A carer reads and works a chair scale through this lid, the upper half of its indicator. It sits on a tray of 170 x 130 mm with 10 mm corners, whose rim carries a lip 2 mm high, set in 1.4 mm. From the middle of the rim, with y towards the carer, 2.9 mm screws come up at x ±74, y ±54 and reach 7 mm into the lid. A display module of 104 x 42 x 6 mm, with a visible field of 92 x 30, is stuck inside at y -31, under a clear film of its own outline. A stick-on keypad of 96 x 50 mm goes outside at y 27, with a flat tail up to 22 mm wide at y 8. Parts in the tray reach up to 2.5 mm below the rim, and plugs and wires need about 10 mm above it. Fingers press it all day. Build 3,000 a year.

Wires need about 10 mm above the rim and the display takes 6, so with a 2.5 mm top the lid is made 20 mm high, which leaves 11.5 mm under the display.

It is a plain box, open below, moulded in ABS like most instrument cases: tough, and easy for adhesive films to stick to. Walls are 2.5 mm with 1.5° of draft, and the upper edge is rounded to 4 mm.

The top stays flat, so that film and keypad lie smoothly. It has two openings: 92 x 30 mm for the digits, which leaves a 6 mm border to stick the display to, and a slot of 23 x 4 mm for the tail, hidden under the keypad.

A step inside the rim, 2.3 mm deep, takes the tray's lip with 0.2 mm to spare all round. Four bosses run from the top down to the rim, and the screws cut their own thread there, so no screw shows from above.

The model, in FreeCAD:

```python
"""Indicator lid. The indicator's upper half, with openings for the display and the keypad's tail.

z = 0 is the underside of the tray, so the rim lies at z = TRAY_H; x and y start from the middle of the rim.
"""

from math import radians, tan
import FreeCAD as App
import Part
from FreeCAD import Vector

SIDES = (-1, 1)
CASE_L, CASE_W, CASE_R, CASE_WALL, TRAY_H, LID_H = 170, 130, 10, 2.5, 26, 20
CASE_SCREWS = [(s * 74, t * 54) for s in SIDES for t in SIDES]
DISPLAY_AT = (0, -31)
TAIL_SLOT = (0, 8)


def rounded(length, width, r, centre):
    x, y = length / 2 - r, width / 2 - r
    corners = [(x, y, 0), (-x, y, 90), (-x, -y, 180), (x, -y, 270)]
    arcs = [
        Part.makeCircle(r, centre + Vector(cx, cy, 0), Vector(0, 0, 1), angle, angle + 90)
        for cx, cy, angle in corners
    ]
    edges = []
    for i, arc in enumerate(arcs):
        edges += [Part.makeLine(arcs[i - 1].Vertexes[-1].Point, arc.Vertexes[0].Point), arc]
    return Part.Wire(edges)


def case_outline(inset, z):
    return rounded(CASE_L - 2 * inset, CASE_W - 2 * inset, CASE_R - inset, Vector(0, 0, z))


def drafted(inset, z0, z1, draft, edge=0):
    """A prism that narrows from the case outline at z0 up to z1, where its edge is rounded."""
    narrowing = (z1 - z0) * tan(radians(draft))
    prism = Part.makeLoft([case_outline(inset, z0), case_outline(inset + narrowing, z1)], True, True)
    if edge:
        top_face = max(prism.Faces, key=lambda f: f.CenterOfMass.z)
        prism = prism.makeFillet(edge, top_face.Edges)
    return prism


def boss(at, d, tip, root, draft):
    """A round boss or core pin, d across at its tip."""
    h = abs(root - tip)
    return Part.makeCone(
        d / 2, d / 2 + h * tan(radians(draft)), h, Vector(*at, tip), Vector(0, 0, root - tip)
    )


top = TRAY_H + LID_H
lid = (
    drafted(0, TRAY_H, top, 1.5, 4)
    .cut(drafted(CASE_WALL, TRAY_H, top - CASE_WALL, 1.5, 1.5))
    .cut(drafted(1.2, TRAY_H, TRAY_H + 2.3, 1.5))
)
for at in CASE_SCREWS:
    lid = lid.fuse(boss(at, 6, TRAY_H, top - 1, 1))
for at in CASE_SCREWS:
    lid = lid.cut(boss(at, 2, top - CASE_WALL, TRAY_H, 0.6))

windows = [(DISPLAY_AT, (92, 30, 2)), (TAIL_SLOT, (23, 4, 1))]
for at, size in windows:
    window = Part.Face(rounded(*size, Vector(*at, top)))
    lid = lid.cut(window.extrude(Vector(0, 0, -CASE_WALL)))

result = lid.removeSplitter()
Part.show(result)
```
